- Design the cap that closes the filling opening on top of a laboratory chiller. It is unscrewed and refitted by hand, with about 1 N m at most.
- Datum: the lid's upper face.
- The filler neck stands 6 mm above it. It is 50 mm outside and has a female M45 x 3 thread, 13 mm deep from its top.
- Round the neck lies an EPDM ring, 4 mm high and 60 mm across. The cap must seal on this ring.
- The tank is vented elsewhere, so there is no pressure under the cap.
- It meets splashes of water-glycol at -10 to 25 °C, and is wiped with 70% ethanol.
- Quantity: 2,000 a year.

PP withstands glycol and ethanol, and moulding gives thread, seal and grip in one piece. The upper end of the thread lies inside the skirt, where mould halves can't part sideways, so the tool must unscrew it.

The seal is a bead 0.6 mm high under the skirt. Closed, it presses 0.45 mm into the rubber. A narrow bead needs less force than a flat rim would, and the skirt itself stays 0.15 mm clear of the ring. The cap's ceiling then stands 0.85 mm above the neck, so the neck can't stop the cap before the bead seals.

The spigot reaches 9.9 mm into the neck, or 3.3 turns of thread. It is hollow, with a wall of about 3 mm measured to the thread's crests. The top is 3.3 mm and the skirt 2.8 mm between its flutes, so the walls cool at a similar rate.

The cap is 60 mm across, flush with the ring. At that width 1 N m takes two opposed forces of 1,000 / 60 = 17 N. On a smooth rim, wet fingers, at a friction of about 0.2, must squeeze with 17 / 0.2 = 85 N. Nor can the tool hold a smooth round cap still while it unscrews the thread. So the rim has 30 upright flutes over its full height, and fingers and mould bear on their flanks. They are 3 mm wide and 0.8 mm deep at the skirt's edge, and grow slightly toward the top, as draft. They leave 2 mm of skirt and don't reach the bead.

The part in build123d (millimetres):

```python
"""Fill cap. Male M45 x 3, a sealing bead and a fluted rim. Z points up from the skirt's underside, which lies 4.15 mm above the lid when closed"""

from build123d import *

CAP_THREAD = 45
CAP_D = 60
CAP_H = 6
CAP_SPIGOT = 8
BEAD = 0.6
FLUTES, FLUTE_R, FLUTE_DEPTH = 30, 1.8, 0.8     # radius and depth at the skirt's underside


def turned(profile, mode=Mode.ADD):
    """Revolves a closed profile of (radius, z) about z; a third number rounds that corner."""
    with BuildSketch(Plane.XZ) as section:
        Polygon(*[p[:2] for p in profile], align=None)
        for r, z, radius in (p for p in profile if len(p) == 3):
            fillet(section.vertices().sort_by_distance((r, z))[0], radius)
    revolve(section.sketch, axis=Axis.Z, mode=mode)


r, thread = CAP_D / 2, CAP_THREAD / 2
with BuildPart() as cap:
    ceiling = CAP_H - 3.3
    turned([(0, CAP_H), (r - 0.1, CAP_H, 0.8), (r, 0), (r - 1.7, 0), (r - 1.8, -BEAD), (r - 2.2, -BEAD), (r - 2.3, 0), (r - 2.8, 0),
            (r - 2.9, ceiling, 0.8), (thread, ceiling, 0.8), (thread, -CAP_SPIGOT), (thread - 2.8, -CAP_SPIGOT), (thread - 3, ceiling, 0.8), (0, ceiling)])
    with PolarLocations(r + FLUTE_R - FLUTE_DEPTH, FLUTES):     # grip for fingers and mould; the cones give draft toward the top
        Cone(FLUTE_R - 0.3, FLUTE_R + 0.3, 3 * CAP_H, mode=Mode.SUBTRACT)

result = cap.part
```
